Each leg of a child's walking exoskeleton hangs from the trunk brace by one of these, beside the hip. Heights are above the hip axis.

- Hip drive: a groove 22.06 mm wide with M5 threads at 63 and 73 mm.
- Pelvis bracket: the same groove, with M5 threads at 89 and 99 mm. The whole brace can be set up to 10 mm higher on the leg.
- Chest link: a block 32 mm wide and 12 mm high, centred at 170 mm, with M5 threads 5 mm and 4 mm dowels 12 mm to each side of the middle.
- A waist strap's loop is held by one M5 screw at 120 mm.
- Standing on one leg bends it sideways with 60 N m, most of which leaves at the bracket. The hip's drive adds 30 N m fore and aft, and 76 N m in a stumble.
- Weight matters. Ten a year.

Sideways bending acts through the thickness, so that is where the metal goes. The bar is 22 mm wide to fill the grooves and 14 mm thick. At the slot for the bracket, 16.5 × 14² / 6 = 539 mm³ takes 60 N m at 111 MPa.

Above the bracket the moment is smaller, so a 30 × 12 mm window saves weight there. Even the full 60 N m would give 184 MPa beside it, against about 500 for 7075-T6.

The grooves' ribs hold the bar's flanks and take the fore-and-aft torque; the screws only clamp. So the bracket's two holes can be one slot, 20 mm between centres, which gives the 10 mm of height.

The top widens to a 32 × 14 mm head for two screws and two reamed dowel holes, with 2.5 mm fillets at the neck. The loop's thread is cut straight into the bar. It is milled from plate, flanks included, and anodised.

The model, in OpenSCAD:

```openscad
// Trunk upright.

$fn = 96;

CLEAR_5 = 5.5;
DOWEL_FIT = 4.02;
BAR_W = 22;
BAR_START = 57;
BAR_CORNER = 2;
BAR_SCREWS = [63, 73];  // from a drive's axis
UPRIGHT_T = 14;  // it bears the wearer sideways when she stands on one leg
UPRIGHT_TOP = 177;
UPRIGHT_HEAD = [14, 32];
UPRIGHT_WINDOW = [144, 30, 12];
HEAD_Z = UPRIGHT_TOP - UPRIGHT_HEAD[0] / 2;
HEAD_SCREWS = [for (s = [1, -1]) [HEAD_Z, 5 * s]];
HEAD_DOWELS = [for (s = [1, -1]) [HEAD_Z, 12 * s]];
UPRIGHT_SCREWS = [89, 99];
UPRIGHT_TRAVEL = 10;  // the brace stands at its lowest
WAIST_Z = 120;
HEAD_FILLET = 2.5;
WINDOW_CORNER = 3;

function along(positions) = [for (x = positions) [x, 0]];

module circles(places, diameter) {
    for (p = places)
        translate(p) circle(d = diameter);
}

module rounded_rectangle(size, r) {
    offset(r = r)
        square([size[0] - 2 * r, size[1] - 2 * r], center = true);
}

module bar_outline(end) {
    translate([(BAR_START + end) / 2, 0])
        rounded_rectangle([end - BAR_START, BAR_W], BAR_CORNER);
}

module upright_outline() {
    // fillets the inner corners between bar and head
    offset(r = -HEAD_FILLET) offset(delta = HEAD_FILLET) {
        bar_outline(UPRIGHT_TOP);
        translate([HEAD_Z, 0])
            rounded_rectangle(UPRIGHT_HEAD, BAR_CORNER);
    }
}

// The window, and the slot by which the brace is set to the child's height.
module upright_openings() {
    translate([UPRIGHT_WINDOW[0], 0])
        rounded_rectangle([UPRIGHT_WINDOW[1], UPRIGHT_WINDOW[2]], WINDOW_CORNER);
    hull()
        circles(along([UPRIGHT_SCREWS[0], UPRIGHT_SCREWS[1] + UPRIGHT_TRAVEL]), CLEAR_5);
}

linear_extrude(height = UPRIGHT_T)
    difference() {
        upright_outline();
        circles(concat(along(BAR_SCREWS), HEAD_SCREWS), CLEAR_5);
        circles(HEAD_DOWELS, DOWEL_FIT);
        circles(along([WAIST_Z]), 5);
        upright_openings();
    }
```
